Hinged sheet wings stand at both sides of a gas cooker's burners and throw heat back on the meat. Each wing turns on a pin at the top and on an M5 screw at the bottom. You are to support the bottom screw.

- The screw is upright. Its support's top face is 72 mm above the cooker's floor sheet.
- That floor is 1.2 mm thick, and ends 9 mm in front of the screw's axis. The burner wall is 23 mm behind the axis.
- A nut must fit under the support.
- Load: a wing of about 0.6 kg, and a hand's push of 20 N at mid height, half of which comes here.
- Strong radiant heat just above; fat drips on it.
- Two a machine, 600 a year.

This is a small post with a shelf, so one strip of 2 mm stainless, 14 mm wide, bent once, does it. The upright leg is 72 mm high and stands on the cooker's floor, 1 mm inside its front edge, where it is welded. The shelf runs 30 mm back from it, to 1 mm short of the burner wall.

The hole is 5.2 mm for the M5 screw. Below it the space is open, so a lock nut can be welded on there and won't turn when the screw is set.

A push gives 10 N at 70 mm: 700 / (14 x 2² / 6) = 75 MPa at the foot, and the leg bends about 0.6 mm at its top. The 1.2 mm floor takes the same moment, and is the weaker of the two. If only a strip as wide as the leg carried it, that strip would see 700 / (14 x 1.2² / 6) = 208 MPa, about where 304 yields, and over the 30 mm to the burner wall it would let the top go nearly 4 mm further. The sheet on both sides helps further back, so the top goes less far, but close behind the weld the stress stays near 208 MPa, and heat lowers the yield point. A push toward the burners ends after 1 mm, when the shelf meets the wall. A push away from them has no such stop, and can bend the floor for good. So the shelf's end must also be tacked to the wall, across the 1 mm gap. The wall then takes the 10 N straight from the shelf, and that is enough for a heat shield. Plain 304 needs no coating that could burn off.

The part in FreeCAD (millimetres):

```python
"""Wing bracket. x = 0, y = 0 is the screw's axis, and y points back to the burner wall.
z = 0 is the ground under the machine; the top of the cooker's floor sheet is at z = 193.2."""

import math
import FreeCAD as App
import Part
from FreeCAD import Vector

SHELL_T = 1.2
ARM_T = 2.0
COOKER_FOOT = 192
COOKER_TOP = 930
WING_Z = (267, 926)


def fold_arc(x, y, z, r):
    """The upper front quarter of a circle across x, from its top to its front."""
    d = r * math.sqrt(0.5)
    return Part.Arc(Vector(x, y, z + r), Vector(x, y - d, z + d), Vector(x, y - r, z)).toShape()


SHELL_Z = (COOKER_FOOT + SHELL_T, COOKER_TOP - SHELL_T)

x0, x1 = -7, 7
front, back = -8, 22
top, bottom = WING_Z[0] - ARM_T, SHELL_Z[0]

# Folded sheet; the bend has an inside radius of one thickness.
bend_y, bend_z = front + 2 * ARM_T, top - 2 * ARM_T
profile = Part.Wire([
    Part.LineSegment(Vector(x0, back, top), Vector(x0, bend_y, top)).toShape(),
    fold_arc(x0, bend_y, bend_z, 2 * ARM_T),
    Part.LineSegment(Vector(x0, front, bend_z), Vector(x0, front, bottom)).toShape(),
    Part.LineSegment(Vector(x0, front, bottom), Vector(x0, front + ARM_T, bottom)).toShape(),
    Part.LineSegment(Vector(x0, front + ARM_T, bottom), Vector(x0, front + ARM_T, bend_z)).toShape(),
    fold_arc(x0, bend_y, bend_z, ARM_T),
    Part.LineSegment(Vector(x0, bend_y, top - ARM_T), Vector(x0, back, top - ARM_T)).toShape(),
    Part.LineSegment(Vector(x0, back, top - ARM_T), Vector(x0, back, top)).toShape(),
])
part = Part.Face(profile).extrude(Vector(x1 - x0, 0, 0))

hole = Part.makeCylinder(5.2 / 2, ARM_T + 2, Vector(0, 0, top - ARM_T - 1))

result = part.cut(hole)
Part.show(result)
```
